This is the lower housing of a mains cabinet heater: air intake, finger guard and terminal box back. 20,000 a year. Datum: fan axis at the underside; "out" means towards the front.

- Fan: 80 square, underside at 6, top at 44, duct 76, hub 45. Its 4.5 flange has 4.3 holes on a 71.5 square for ST4.8 x 9.5 screws, heads sunk. An 80 square metal body follows above; cover its lowest 20.
- Terminal strip: 42.2 out, centre at 43 high, two 2.7 holes 8 apart, 6.4 thick. Leads pass on both sides.
- Cable: up to 9.4, rising 47.7 out. Its clamp bar seats 47.5 out at 7.5 high, screws 3 x 10, 17 apart, and needs a counter-edge 4.5 behind it.
- Cover: 61 wide, 67 high, meets you 47 out; screws 3 x 10, 40 apart at 19 high, heads 54.7 out on 2 of cover wall.
- The cabinet's mounting plate stands 50.6 to one side of the axis.

Cable pull 60 N. Openings under 5. Flame-retardant.

One moulding in flame-retardant PA6-GF30 can be guard, shell and terminal back together; a front slide forms the terminal side.

The shell is 85 square and 64 high. With a 1.7 wall and 0.5° draft, about 0.3 mm stays free on each side of the fan's foot.

The floor is 2.5 thick. Six rings of 3.7 slots, crossed by eight spokes, open about 2,900 mm², close to the 2,950 mm² between hub and duct. The inner three lie under the hub, so the loss in the guard is to be tested. Four posts lift the fan to 6. Heads sink 3.8 deep and clamp on 2.2 mm of plastic.

In front, bosses with 2.4 pilot holes take the clamp and cover screws. A rib 1.4 thick kinks the cable against the bar, to keep the 60 N off the terminals. The strip sits on two 2.5 pegs, staked over. Windows on both sides of it, from 33 up, let the leads through. The cable enters through a notch of 5 radius in the front edge, which the cover completes.

CAD program (FreeCAD, mm):

```python
"""Base."""

import math

import FreeCAD as App
import Part
from FreeCAD import Vector

FAN = 80
FAN_PITCH = 71.5
FAN_Z = 6
CORNERS = [(i * FAN_PITCH / 2, j * FAN_PITCH / 2) for i in (-1, 1) for j in (-1, 1)]
SIDE = 80
CORNER_R = 3
HALF = SIDE / 2
BASE, BASE_H, BASE_R, FOOT_R, FLOOR, RIM = 85, 64, 5, 0.8, 2.5, 2
BASE_WALL, LEAST_DRAFT = 1.7, 0.5  # all that fan and profile leave of the 85
SHOULDER = BASE_H - RIM
WALL, DRAFT = 2, 1
GRILLE_R, GRILLE_PITCH, GRILLE_GAP, RINGS, SPOKE = 8.5, 5.3, 3.7, 6, 2
POST_D, POST_HOLE, HEAD_BORE, HEAD_SEAT = 13.8, 5.2, 9.8, 3.8
SILL = 33  # lower edge of the window for the leads, on both sides of the terminal strip
BOSS_D = 6.4
PILOT = 2.4
ENTRY_D, ENTRY_Y = 10, -47.7  # takes H05VV-F 3G1.5
CLAMP_Y, CLAMP_Z, CLAMP_PITCH, CLAMP_GAP = -47.5, 7.5, 17, 4.5
POLE = 8
STRIP_W = 16.5
STRIP_BODY = 6.4
STRIP_Y, STRIP_Z = -42.2, 43  # leaves 23 above the cable clamp to spread the cores
PEG_D, PEG_HEAD, PEG_HEAD_H = 2.5, 4.4, 1
COVER_W, COVER_H = 61, 67
FRONT_Y, BACK_Y, SEAM_Y, SEAM_R = -57.5, -HALF - 0.5, -47, 4
SCREW_PITCH = 40
SCREW_Z = 19
RECESS_DEPTH = 2.8
RIB_T = 1.4
FRAME_INSIDE = COVER_W - 2 * WALL - 0.2
FRONT = Vector(0, -1, 0)


def facing(y, z=0):
    """A placement that looks to the front."""
    return App.Placement(Vector(0, y, z), App.Rotation(Vector(1, 0, 0), 90))


def rounded_rectangle(width, height, r, z=0):
    """A wire around the z axis, at height z."""
    x, y = width / 2, height / 2
    c = r * (1 - math.sqrt(0.5))
    curves = [
        Part.LineSegment(Vector(r - x, -y, z), Vector(x - r, -y, z)),
        Part.Arc(Vector(x - r, -y, z), Vector(x - c, c - y, z), Vector(x, r - y, z)),
        Part.LineSegment(Vector(x, r - y, z), Vector(x, y - r, z)),
        Part.Arc(Vector(x, y - r, z), Vector(x - c, y - c, z), Vector(x - r, y, z)),
        Part.LineSegment(Vector(x - r, y, z), Vector(r - x, y, z)),
        Part.Arc(Vector(r - x, y, z), Vector(c - x, y - c, z), Vector(-x, y - r, z)),
        Part.LineSegment(Vector(-x, y - r, z), Vector(-x, r - y, z)),
        Part.Arc(Vector(-x, r - y, z), Vector(c - x, c - y, z), Vector(r - x, -y, z)),
    ]
    return Part.Wire([curve.toShape() for curve in curves])


def tapered_block(width, low, high, back, front):
    """A block that narrows by the draft from back to front."""
    wires = []
    for y in (back, front):
        inset = (back - y) * math.tan(math.radians(DRAFT))
        x, bottom, top = width / 2 - inset, low + inset, high - inset
        wires.append(Part.makePolygon([
            Vector(-x, y, bottom), Vector(x, y, bottom), Vector(x, y, top), Vector(-x, y, top), Vector(-x, y, bottom),
        ]))
    return Part.makeLoft(wires, True, True)


def base_section(z, inset=0):
    """The drafted square of the base, or of the room in it, at height z."""
    inset += (BASE_H - z) * math.tan(math.radians(LEAST_DRAFT))
    return rounded_rectangle(BASE - 2 * inset, BASE - 2 * inset, BASE_R - inset, z)


def behind_seam():
    """What belongs to the base, seen from the side."""
    room = Part.makeBox(2 * BASE, 2 * BASE, 2 * BASE, Vector(-BASE, SEAM_Y, SHOULDER - 2 * BASE))
    edges = [e for e in room.Edges
             if abs(e.CenterOfMass.y - SEAM_Y) < 0.01 and abs(e.CenterOfMass.z - SHOULDER) < 0.01]
    return room.makeFillet(SEAM_R, edges)


staked = True

# the rim is chamfered by 0.7 over a height of RIM - 0.1
outside = Part.makeLoft(
    [base_section(0), base_section(SHOULDER + 0.1), base_section(BASE_H, 0.7)], True, True)
outside = outside.makeFillet(FOOT_R, [e for e in outside.Edges if e.CenterOfMass.z < 0.01])
room = Part.makeLoft([base_section(FLOOR, BASE_WALL), base_section(BASE_H, BASE_WALL)], True, True)
root = -HALF - 1

frame = tapered_block(COVER_W, 0, 2 * COVER_H, BACK_Y, FRONT_Y).common(behind_seam())
depth = BACK_Y - SEAM_Y
inset = depth * math.tan(math.radians(DRAFT))
opening = Part.makeLoft([
    rounded_rectangle(FRAME_INSIDE, 2 * BASE_H, 1),
    rounded_rectangle(FRAME_INSIDE - 2 * inset, 2 * BASE_H - 2 * inset, 1 - inset, -depth),
], True, True)
opening = opening.transformed(facing(SEAM_Y, WALL + BASE_H).toMatrix())
base = frame.cut(opening).fuse(outside).removeSplitter().cut(room)

# intake grille
rings = []
for k in range(RINGS):
    r = GRILLE_R + k * GRILLE_PITCH
    rings.append(Part.makeCylinder(r + GRILLE_GAP, FLOOR).cut(Part.makeCylinder(r, FLOOR)))
spokes = []
for k in range(4):
    spoke = Part.makeBox(BASE, SPOKE, FLOOR, Vector(-BASE / 2, -SPOKE / 2, 0))
    spokes.append(spoke.rotated(Vector(0, 0, 0), Vector(0, 0, 1), 45 * k))
base = base.cut([ring.cut(spokes) for ring in rings])

# posts under the fan
post_h = FAN_Z - FLOOR
post_top = POST_D / 2 - post_h * math.tan(math.radians(DRAFT))
limit = Part.Face(rounded_rectangle(SIDE + 2, SIDE + 2, CORNER_R, FLOOR)).extrude(Vector(0, 0, post_h))
posts = [Part.makeCone(POST_D / 2, post_top, post_h, Vector(x, y, FLOOR)).common(limit) for x, y in CORNERS]
base = base.multiFuse(posts).removeSplitter()
for x, y in CORNERS:
    base = base.cut(Part.makeCone(HEAD_BORE / 2 + 0.1, HEAD_BORE / 2, HEAD_SEAT, Vector(x, y, 0)))
    base = base.cut(Part.makeCylinder(POST_HOLE / 2, FAN_Z, Vector(x, y, 0)))

# window for the leads
window_w = COVER_W - 3 * WALL
window = Part.makeBox(window_w, 3, BASE_H, Vector(-window_w / 2, -FAN / 2 - 3, SILL))
window = window.cut(Part.makeBox(3 * POLE, 3, STRIP_Z + 4 - SILL, Vector(-1.5 * POLE, -FAN / 2 - 3, SILL)))
window = window.makeFillet(2, [e for e in window.Edges if e.BoundBox.YLength > 2.9])
base = base.cut(window)

for pitch, z, top, floor in (
    (SCREW_PITCH, SCREW_Z, FRONT_Y + RECESS_DEPTH + WALL, root - 1),
    (CLAMP_PITCH, CLAMP_Z, CLAMP_Y, -FAN / 2),
):
    for x in (-pitch / 2, pitch / 2):
        base = base.fuse(Part.makeCone(BOSS_D / 2 + 0.2, BOSS_D / 2, root - top, Vector(x, root, z), FRONT))
        base = base.cut(Part.makeCone(PILOT / 2 - 0.06, PILOT / 2 + 0.06, floor - top, Vector(x, floor, z), FRONT))

# the rib that bites the cable's sheath
rib = tapered_block(CLAMP_PITCH - BOSS_D + 1, CLAMP_Z - RIB_T / 2, CLAMP_Z + RIB_T / 2, root, CLAMP_Y + CLAMP_GAP)
base = base.fuse(rib).removeSplitter()
base = base.cut(Part.makeCylinder(ENTRY_D / 2, 3 * WALL, Vector(0, ENTRY_Y, -1.5 * WALL)))

# upright seat and pegs for the terminal strip
seat_w = 3 * POLE + 6
base = base.cut(Part.makeBox(seat_w, 1, 2 * STRIP_W, Vector(-seat_w / 2, STRIP_Y - 1, STRIP_Z - STRIP_W)))
peg_h = STRIP_BODY + (0 if staked else PEG_HEAD_H * (PEG_HEAD / PEG_D) ** 2)
for x in (-POLE / 2, POLE / 2):
    base = base.fuse(Part.makeCylinder(PEG_D / 2, peg_h, Vector(x, STRIP_Y, STRIP_Z), FRONT))
    if staked:
        base = base.fuse(Part.makeCylinder(PEG_HEAD / 2, PEG_HEAD_H, Vector(x, STRIP_Y - STRIP_BODY, STRIP_Z), FRONT))

result = base.removeSplitter()
Part.show(result)
```
